On the mast of an unmanned helicopter's rotor turning at 960 rpm, a small carrier slides up and down by 5 mm each way and is the pivot for two control levers. The mast is 19.96 mm across; from its axis, two 3 mm steel pins stand 14 mm to either side and turn the carrier, reaching from the hub above down to 5 mm below the lever pivots at mid travel. The levers turn on 4 mm shoulder screws with M3 threads 4.5 mm long, whose shoulders seat 15 mm from the axis, square to the line of the pins, and the hub's underside is 22 mm above the pivots. Thirty are needed a year.

It must slide freely without rocking, so I want a long bore and a hard, light material: 7075, milled from plate and anodised.

The body is 16 mm high, 8 mm either side of the pivots. At the top of its travel it still clears the hub by 22 − 5 − 8 = 9 mm. At the bottom, the pins still reach 8 mm into it. The bore is 20 mm, which gives 0.04 mm of play on the mast.

The plan is 37 × 30 mm with 9 mm corners. The 30 mm puts the two pivot faces 15 mm from the axis and leaves 5 mm of metal outside the bore, enough for the 4.5 mm threads. The length leaves almost 3 mm outside the pin holes. Those are 3.1 mm, so the pins slide even if their spacing is slightly out.

The model, in build123d:

```python
"""Washout base."""

from build123d import *

X, Y, Z = Vector(1, 0, 0), Vector(0, 1, 0), Vector(0, 0, 1)
SIDES = (1, -1)  # the two pins, either side of the mast's axis
BASE = (Align.CENTER, Align.CENTER, Align.MIN)
MAST_D = 20
GUIDE_PIN_U = 14
WASHOUT_HALF = 15


def facing(point, way, x=None):
    """A place whose z axis is the given way."""
    return Location(Plane(origin=point, z_dir=way, x_dir=x or (X if abs(Vector(way).normalized().X) < 0.9 else Y)))


def pin(points, way, d, length, mode=Mode.ADD):
    with Locations(*(facing(p, way) for p in points)):
        Cylinder(d / 2, length, align=BASE, mode=mode)


def drill(points, way, d, depth):
    pin(points, way, d, depth, Mode.SUBTRACT)


with BuildPart() as base:
    with BuildSketch():
        RectangleRounded(37, 2 * WASHOUT_HALF, 9)
    extrude(amount=8, both=True)
    drill([(0, 0, -8)], Z, MAST_D, 16)
    drill([(s * GUIDE_PIN_U, 0, -8) for s in SIDES], Z, 3.1, 16)
    drill([(0, -WASHOUT_HALF, 0)], Y, 3, 2 * WASHOUT_HALF)

result = base.part
```
